- Covers the electronics of a motor's encoder, so that loose leads behind it can't touch them.
- Datum: the circuit board's rear face, 56 across. Three M2.5 cap screws on a 48 circle, at 30, 150 and 270 degrees, are to hold cover and board together; heads 4.5 across.
- At the top edge of the board sits a socket 14 wide and 6.4 high. Its plug goes in from outside, radially.
- On the axis an M4 screw with a 7 mm head must go in and out with the cover on.
- The leads begin 12 mm above the board.
- Surroundings are rated for 125 C, beside live circuits.
- 20,000 a year.

It must insulate, stand the heat and not burn, so I mould it in glass-filled PBT of grade V0. Parted at the rim, it needs no slide: the plug's window is open down to the board, 17 wide and 7 high.

The height is 9.5. With a 1.5 wall that leaves 8 inside, enough over the 6.4 socket, and keeps 2.5 from the leads. Walls and top are all 1.5, drafted by 1 degree.

Each screw stands in a well of 3 mm radius, open to the outside, and clamps a 1.5 floor on the board. Short screws do, and no plastic column sits under load to creep. A 10 mm hole in the middle passes the M4 screw's head and its key.

CAD program (CadQuery, mm):

```python
"""Encoder cover."""

import math
import cadquery as cq

DRAFT_INSIDE = 3
CLEAR = {2.5: 2.9, 3: 3.4, 4: 4.5, 6: 6.6}
THIRDS = (30, 150, 270)
ENCODER_D = 56
ENCODER_PCD = 48
COVER_H, COVER_WALL, COVER_WELL_R, COVER_HOLE_D, COVER_WINDOW_W = 9.5, 1.5, 3, 10, 17
SOCKET_H = 6.4


def polar(radius, angle):
    return radius * math.cos(math.radians(angle)), radius * math.sin(math.radians(angle))


def circle_of(diameter, angles):
    return [polar(diameter / 2, angle) for angle in angles]


ENCODER_POSTS = circle_of(ENCODER_PCD, THIRDS)


def cover_outline(inset):
    """The cover's wall: round, with a well at each screw."""
    outline = cq.Sketch().circle(ENCODER_D / 2 - inset)
    for angle in THIRDS:
        outline = (
            outline.push([polar(ENCODER_PCD / 2 + 4, angle)])
            .slot(8, 2 * (COVER_WELL_R + inset), angle, mode="s")
            .reset()
        )
    return outline.clean()


def cover_room():
    """The core's shape inside the cover, with the plug's window."""
    window = (
        cq.Workplane("XY")
        .center(0, ENCODER_D / 2 - 2)
        .rect(COVER_WINDOW_W, 8)
        .extrude(SOCKET_H + 0.6, taper=DRAFT_INSIDE)
    )
    return (
        cq.Workplane("XY")
        .placeSketch(cover_outline(COVER_WALL))
        .extrude(COVER_H - COVER_WALL, taper=1)
        .union(window)
    )


def make_encoder_cover():
    flange = cq.Workplane("XY").circle(ENCODER_D / 2).extrude(COVER_WALL, taper=1)
    return (
        cq.Workplane("XY")
        .placeSketch(cover_outline(0))
        .extrude(COVER_H, taper=1)
        .union(flange)
        .cut(cover_room())
        .pushPoints([(0, 0)])
        .circle(COVER_HOLE_D / 2)
        .cutBlind(COVER_H)
        .pushPoints(ENCODER_POSTS)
        .circle(CLEAR[2.5] / 2)
        .cutBlind(COVER_H)
    )


result = make_encoder_cover()
```
